Please design the tube that winds up a cloth shutter, like a roller blind. The cloth is 360 mm wide, is bonded on, pulls with up to 5 N, and builds up seven layers of 0.3 mm. Wound up, everything must stay within 16 mm of the axis. The supports' inner faces are 372 mm apart. One end runs on a 698 ball bearing, 19 mm outside and 6 wide. The other end is driven by a spring cartridge: a plastic head 19 mm in diameter and 20 long, a 17 mm body reaching 200 mm in, a 22 mm flange 3 thick that stays outside, and a lug 3.9 mm wide, 2 mm long behind the flange, reaching 10.7 mm from the axis. It works dry, near warm lamps. 40 a year.

The 19 mm bearing and cartridge head set the diameter. A 22 x 2 mm tube of 6061 has an 18 mm bore, which clears the cartridge's 17 mm body, and leaves 1.5 mm of wall where the ends are bored out. With seven layers it reaches 13.1 mm from the axis, inside the 16.

It is 364 mm long: 2 mm beyond the cloth at each side, and short enough for the cartridge's flange between the supports.

Both ends are faced and bored on a lathe. The bearing seat is 18.98 mm, a light press. The plastic head gets 18.94 and a seat 21 mm deep. Chamfers of 0.5 mm lead both in. A notch 4 mm wide and deep takes the lug, so the drive doesn't hang on the press fit. Under cloth and own weight the tube sags about 0.01 mm. It is anodised.

The part in build123d (millimetres):

```python
"""Roller tube."""

from build123d import *

PRESS, LEAD_IN = 0.02, 0.5  # a seat's interference, and the chamfer that leads into it
ROLLER_D = 22
ROLLER_BORE = 19
ROLLER_L = 364
ROLLER_WALL, ROLLER_BEARING_W, CARTRIDGE_HEAD = 2, 6, 20
CARTRIDGE_KEY = 4  # width and depth of the tube's notch, in which the cartridge's lug drives it
BEARING_SEAT, CARTRIDGE_SEAT = (ROLLER_BORE - PRESS, ROLLER_BEARING_W), (ROLLER_BORE - 3 * PRESS, CARTRIDGE_HEAD + 1)  # for bearing 698 and the cartridge's plastic head
DOWN = (Align.CENTER, Align.CENTER, Align.MAX)
PX = (1, 0, 0)
PY = (0, 1, 0)
PZ = (0, 0, 1)
NZ = (0, 0, -1)


def at(x, y, z, way=PZ, across=None):
    """A place whose z axis points along way."""
    return Location(Plane((x, y, z), x_dir=across or (PY if way[0] else PX), z_dir=way))


def barrel(d, z0, z1, place=Location(), mode=Mode.ADD):
    with Locations(place * Pos(0, 0, (z0 + z1) / 2)):
        Cylinder(d / 2, abs(z1 - z0), mode=mode)


def drill(screws, d, depth, frame=Location()):
    """Bores that start at the given places and run to a depth against their z axes; frame is where the piece stands."""
    with Locations(*[frame.inverse() * screw for screw in screws]):
        Cylinder(d / 2, depth, align=DOWN, mode=Mode.SUBTRACT)


with BuildPart() as tube:
    barrel(ROLLER_D, -ROLLER_L / 2, ROLLER_L / 2)
    barrel(ROLLER_D - 2 * ROLLER_WALL, -ROLLER_L / 2, ROLLER_L / 2, mode=Mode.SUBTRACT)
    drill([at(0, 0, -ROLLER_L / 2, NZ)], *BEARING_SEAT)
    drill([at(0, 0, ROLLER_L / 2)], *CARTRIDGE_SEAT)
    chamfer([end.inner_wires()[0].edge() for end in tube.faces().filter_by(Axis.Z) if abs(end.center().Z) > ROLLER_L / 2 - 1], LEAD_IN)
    with BuildSketch(Plane(at(0, 0, ROLLER_L / 2, PX))):
        SlotOverall(2 * CARTRIDGE_KEY, CARTRIDGE_KEY, rotation=90)
    extrude(amount=ROLLER_D, mode=Mode.SUBTRACT)

result = tube.part
```
